Front implements hang on two lower hitch points to ISO 730 category 1, and each needs its 22 mm pin. 120 a year.

At each point a 25 mm lug on the machine enters a fork on the implement. The fork's plates are 12 mm thick and stand 27 mm apart inside, so the whole joint is 51 mm wide. All holes are 22.25 mm. The implement tilts about this pin, and the pin should turn in the lug, not in the fork.

If one end of the implement meets a stump at the tracks' limit of grip, a single pin takes 15 kN across its axis. The joint runs low through thick brush, which pulls at anything that can swing open. Customers change implements in the field, with ordinary spanners.

Brush would flip a linch pin open, so a bolt holds this pin. It has a 32 mm head, 8 mm thick, on one end and an M12 thread, down to 24 mm deep, in the other.

The shank is 21.9 mm in diameter and 50.6 mm long, 0.4 mm shorter than the joint. The bolt's flange is first to draw the fork's plates together by that much, then to seat on the pin. The fork so grips the pin, and the lug turns on it.

Under its head an M12 bolt can lack full thread for up to 5.25 mm. In a thread that starts right at the pin's end, only 0.4 mm inside the fork's face, it can jam before its flange touches the fork. So the mouth of the thread is bored out to 13.5 mm, 5.5 mm deep. A 20 mm long bolt still has 14.5 mm in the thread, and round the bore the pin's end keeps a ring 1.7 mm wide for the flange to seat on.

No spanner can hold a plain round head. Once the bolt seats on the pin, only the friction of the fork's grip then keeps the two from turning together: the bolt can't be tightened fully, and a rusted one takes the pin round with it. So the head has two flats, 26.8 mm apart, for a second spanner, of 27 mm.

Load: 7.5 kN on each side, acting 13.25 mm apart from the lug's half, bends the shank with about 99 Nm. At the end of the thread that is about 105 MPa, which 42CrMo4 carries easily, shocks included.

The pin is turned from bar, its flats are milled, and it is zinc-plated. A 2.5 mm chamfer on its tip helps to find the holes when they don't quite line up.

The part in FreeCAD (millimetres):

```python
"""Lower pin."""

import math
import FreeCAD as App
import Part
from FreeCAD import Vector

PITCH = {4: 0.7, 5: 0.8, 6: 1, 8: 1.25, 10: 1.5, 12: 1.75, 14: 2, 16: 2, 22: 1, 27: 2}
PIN_NIP = 0.4  # a pin's end bolt nips the fork by this much, which keeps the pin from turning, and then seats on the pin
HITCH_LUG_T = 25
CLEVIS_T = 12
LOWER_PIN_D = 22
LOWER_PIN_BOLT, HITCH_PIN_TAP, PIN_LEAD = 12, 24, 2.5
PIN_MOUTH = (13.5, 5.5)  # the thread's mouth, wide and deep: under its head an M12 bolt may lack full thread for 5.25
HEAD_FLATS = 26.8  # for a 27 mm spanner, which holds the pin while its bolt is turned
LOWER_PIN_GRIP = HITCH_LUG_T + 2 + 2 * CLEVIS_T


def tap_hole(d, z, depth):
    """A blind thread on the axis, with the tap drill running on below it."""
    core, deep = (d - PITCH[d]) / 2, depth + 4 * PITCH[d]
    tip = core * math.tan(math.radians(20))
    thread = Part.makeCylinder(d / 2, depth, Vector(0, 0, z - depth))
    drill = Part.makeCylinder(core, deep, Vector(0, 0, z - deep))
    point = Part.makeCone(0, core, tip, Vector(0, 0, z - deep - tip))
    return thread.multiFuse([drill, point])


length = LOWER_PIN_GRIP - PIN_NIP  # a bolt in its end keeps it in: down here, brush would flip a linch pin open

head_r, head_t = (LOWER_PIN_D + 10) / 2, 8
head = Part.makeCone(head_r - PIN_LEAD, head_r, PIN_LEAD, Vector(0, 0, -head_t))
head = head.fuse(Part.makeCylinder(head_r, head_t - PIN_LEAD, Vector(0, 0, PIN_LEAD - head_t)))
head.rotate(Vector(0, 0, 0), Vector(0, 0, 1), 90)  # turns the seam to where a flat cuts it away
head = head.common(Part.makeBox(2 * LOWER_PIN_D, HEAD_FLATS, 3 * length, Vector(-LOWER_PIN_D, -HEAD_FLATS / 2, -1.5 * length)))

shank_r = (LOWER_PIN_D - 0.1) / 2
shank = Part.makeCylinder(shank_r, length - PIN_LEAD)
lead = Part.makeCone(shank_r, shank_r - PIN_LEAD, PIN_LEAD, Vector(0, 0, length - PIN_LEAD))
pin = head.multiFuse([shank, lead])

pin = pin.cut(tap_hole(LOWER_PIN_BOLT, length, HITCH_PIN_TAP))
r, floor = PIN_MOUTH[0] / 2, length - PIN_MOUTH[1]
pin = pin.cut(Part.makeCylinder(r, PIN_MOUTH[1], Vector(0, 0, floor)))

result = pin.removeSplitter()
Part.show(result)
```
